- 6,000 a year.
- This arm slides under a lying 100 mm wafer, 0.525 mm thick with a rounded rim, sets how far the wafer enters the tweezers, and forms half the handle.
- Measure from the heel end and the joint face. A matching arm is joined there over a flat 21 mm long and 10.2 mm wide.
- That arm's four soles press the wafer from 121.3 to 122.8 mm. At rest they stand 1.0 mm past the joint face. Its neck runs 3.2 mm above the soles, and the soles must land before the necks touch.
- The soles may sit at most 5 mm inside the rim; support under the wafer may reach 8 mm.
- Hardest squeeze: 27 N at 57 mm, with 6.5 N returned at the jaw. It must spring back.
- It opens 6 mm, closes at 4 N or less, and meets water, solvents and wafers at 350 °C.

Depth control comes first. A step at 118.4 mm catches the rim, so the soles reach 122.8 − 118.4 = 4.4 mm inside it. The step is 2.5 mm high, less than the other arm's 3.2 mm, so the necks stay apart.

The arm is stamped from 1.5 mm quarter-hard 316L, which takes the heat and solvents. Heel and spring are milled to 0.7 mm for a light closing force; grip and neck stay thick to carry the pinch forward. At the hardest squeeze the spring root sees (27 × 36 − 6.5 × 101) / (8.5 × 0.7² / 6) = 455 MPa, under the 515 MPa yield.

The press forms the step in a 0.4 mm head. Grinding then flattens the plate to 0.37 mm and squares the stop's foot to a 0.2 mm radius, tighter than a press bend. About 0.31 mm remains at that corner.

A 7° bevel below thins the front to 0.08 mm, well under the middle of the rim at 0.26 mm, so the edge can enter when the bevel lies on the bench.

The model, in CadQuery:

```python
"""Paddle arm, drawn upside down: x runs from the heel end to the tip, z from the joint face away from the other arm.
In use +z points down, so the plate's underside is its +z face."""

from math import copysign, radians, tan
import cadquery as cq

LENGTH, HEAD_W = 125, 12
STRIP = 1.5  # grip and neck keep the strip's thickness, so that they pass the pinch to the jaws
HEEL_T, HEAD_T = 0.7, 0.4  # heel, spring and head are milled thin in the flat blank
SIDE = [(0, 5.4, 5),  # heel
        (25, 4.0, 150),  # waist
        (57, 4.8, 250),  # grip
        (88, 2.55, 200),  # neck
        (110.5, 2.75, 12),  # flare
        (115, HEAD_W / 2, 0.5)]  # shoulder
HEEL_L, CROWN_X = 21, 80
SET_R = 2  # tight, so that the set springs back only 0.1 degree
GRIP_ANGLE, NECK_ANGLE = 3.2, 1.2
SPRING_TAPER, HEAD_TAPER, BLEND_R = (32, 37), (106, 117), 10
RELIEF_X, RELIEF = 49, 0.2  # the spring's inner face is ground to a taper, from its root to this shoulder
GROOVES, GROOVE_PITCH, GRIP_X = 40, 1.0, 57
GROOVE_W, GROOVE_DEPTH = 0.6, 0.2
BEVEL_ANGLE = 25
BEVEL = [(29, -0.2), (36, 0.7), (46, 0.8), (57, 0.8), (68, 0.8), (78, 0.8),
         (88, 1.0), (98, 1.1), (105, 1.0), (111, -0.2)]  # x, width
JAW_ANGLE = 1.0  # what the bowed arms turn the jaws by: both lie flat on the wafer from 13 to 15 N of pinch
BEND_R = HEAD_T
PADDLE_KNEE, STEP, STEP_ANGLE = 118.3, 2.5, 88  # the step stops the wafer's rim
STOP_R, PLATE_STOCK = 0.2, 0.03  # the plate is ground flat, into a corner tighter than the wafer's rim
CORNER_R = 0.5
LEAD_IN_ANGLE, LAND = 7, 0.08  # the paddle's underside thins to a polished edge that passes under the rim
OVERRUN = 5  # the formed section runs past both ends of the outline


def slope(angle):
    return tan(radians(angle))


def rise(x):
    """Height of the inner face at x, at rest."""
    return (min(x, CROWN_X) - HEEL_L) * slope(GRIP_ANGLE) + max(x - CROWN_X, 0) * slope(NECK_ANGLE)


def jaw_z(knee, offset, x=LENGTH):
    """Height of a jaw's gripping face at x."""
    return rise(knee) + offset + (x - knee) * slope(JAW_ANGLE)


def foot_x(knee, offset, angle):
    """Where a jaw's wall meets its gripping face."""
    return knee + abs(offset) / slope(angle)


def face_lines(knee, offset, angle):
    """Inner and outer face of an arm, from the side: x, z, radius."""
    foot = foot_x(knee, offset, angle)
    shift = copysign(HEAD_T * slope(angle / 2), -offset)
    knee_r, foot_r = (BEND_R, BEND_R + HEAD_T) if offset < 0 else (BEND_R + HEAD_T, BEND_R)
    (spring, grip), (neck, head), end = SPRING_TAPER, HEAD_TAPER, LENGTH + OVERRUN
    inner = [(-OVERRUN, 0, 0), (HEEL_L, 0, SET_R),
             (RELIEF_X, rise(RELIEF_X) + RELIEF, 0), (RELIEF_X + RELIEF, rise(RELIEF_X + RELIEF), 0),
             (CROWN_X, rise(CROWN_X), SET_R), (knee, rise(knee), knee_r),
             (foot, jaw_z(knee, offset, foot), foot_r), (end, jaw_z(knee, offset, end), 0)]
    outer = [(-OVERRUN, HEEL_T, 0), (HEEL_L, HEEL_T, SET_R), (spring, rise(spring) + HEEL_T, BLEND_R),
             *[(x, rise(x) + STRIP, r) for x, r in ((grip, BLEND_R), (CROWN_X, SET_R), (neck, BLEND_R))],
             (head, rise(head) + HEAD_T, BLEND_R), (knee + shift, rise(knee + shift) + HEAD_T, foot_r),
             (foot + shift, jaw_z(knee, offset, foot + shift) + HEAD_T, knee_r),
             (end, jaw_z(knee, offset, end) + HEAD_T, 0)]
    return inner, outer


def both_sides(side):
    return [(x, -y, r) for x, y, r in side] + side[::-1]


def rounded(corners):
    """A polygon with its own radius at each corner."""
    points = [(u, v) for u, v, _ in corners]
    shape = cq.Sketch().polygon(points + points[:1])
    for u, v, radius in corners:
        if radius:
            shape = shape.vertices(cq.selectors.NearestToPointSelector((u, v, 0))).fillet(radius).reset()
    return shape


def grooves():
    """The vees that are coined across the grip."""
    tips = [(i - (GROOVES - 1) / 2) * GROOVE_PITCH for i in range(GROOVES)]
    crest = GROOVE_DEPTH * (GROOVE_PITCH / GROOVE_W - 1)  # where neighbouring vees meet, above the grip
    points = [(tips[0] - GROOVE_W, GROOVE_DEPTH)]
    for x in tips:
        points += [(x, -GROOVE_DEPTH), (x + GROOVE_PITCH / 2, crest)]
    points[-1] = (tips[-1] + GROOVE_W, GROOVE_DEPTH)
    grip = cq.Plane(origin=(GRIP_X, HEAD_W / 2, rise(GRIP_X) + STRIP),
                    xDir=(1, 0, slope(GRIP_ANGLE)), normal=(0, -1, 0))
    return cq.Workplane(grip).polyline(points).close().extrude(HEAD_W)


def bevels():
    """The wedges that are coined along both outer edges of grip and neck."""
    plan = next(iter(rounded(both_sides(SIDE))))
    w, h = 1.5 * STRIP, 1.5 * STRIP * slope(BEVEL_ANGLE)
    sections = []
    for x, width in BEVEL:
        across = cq.Edge.makeLine(cq.Vector(x, 0, 0), cq.Vector(x, HEAD_W, 0))
        edge = across.intersect(plan).Edges()[0].Length()
        y, z = edge - width, rise(x) + STRIP
        sections.append(cq.Wire.makePolygon(
            [cq.Vector(x, y + w, z - h), cq.Vector(x, y + w, z + h), cq.Vector(x, y - w, z + h)], close=True))
    wedge = cq.Workplane(obj=cq.Solid.makeLoft(sections))
    return wedge.union(wedge.mirror("XZ"))


def pressed_arm(inner, outer, tip_r):
    outline = (
        cq.Workplane("XY", origin=(0, 0, -HEAD_W))
        .placeSketch(rounded(both_sides(SIDE + [(LENGTH, HEAD_W / 2, tip_r)])))
        .extrude(2 * HEAD_W)
    )
    return (
        cq.Workplane("XZ", origin=(0, HEAD_W, 0))
        .placeSketch(rounded(inner + outer[::-1]))
        .extrude(2 * HEAD_W)
        .intersect(outline)
        .cut(bevels())
        .cut(grooves())
    )


def jaw_plane(x, z, angle):
    """A plane through x at height z, rising toward the tip at that angle."""
    return cq.Plane(origin=(x, 0, z), xDir=(1, 0, slope(angle)), normal=(-slope(angle), 0, 1))


PADDLE_LINES = face_lines(PADDLE_KNEE, STEP - PLATE_STOCK, STEP_ANGLE)
STOP_X = foot_x(PADDLE_KNEE, STEP, STEP_ANGLE)
PLATE = jaw_plane(STOP_X, jaw_z(PADDLE_KNEE, STEP, STOP_X), JAW_ANGLE)
LEAD_IN = jaw_plane(LENGTH, jaw_z(PADDLE_KNEE, STEP) + LAND, JAW_ANGLE - LEAD_IN_ANGLE)

# plate and stop
plate = (
    cq.Workplane(cq.Plane(origin=PLATE.origin, xDir=PLATE.xDir, normal=PLATE.yDir))
    .workplane(offset=-HEAD_W)
    .placeSketch(rounded([(0, 0, STOP_R), (HEAD_W, 0, STOP_R),
                          (HEAD_W, 2 * STEP, STOP_R), (0, 2 * STEP, STOP_R)]))
    .extrude(2 * HEAD_W)
)
lead_in = cq.Workplane(LEAD_IN).rect(2 * HEAD_W, 2 * HEAD_W).extrude(HEAD_W)

arm = pressed_arm(*PADDLE_LINES, CORNER_R)  # grooves and bevels as on the matching arm
result = arm.cut(plate).cut(lead_in)
```
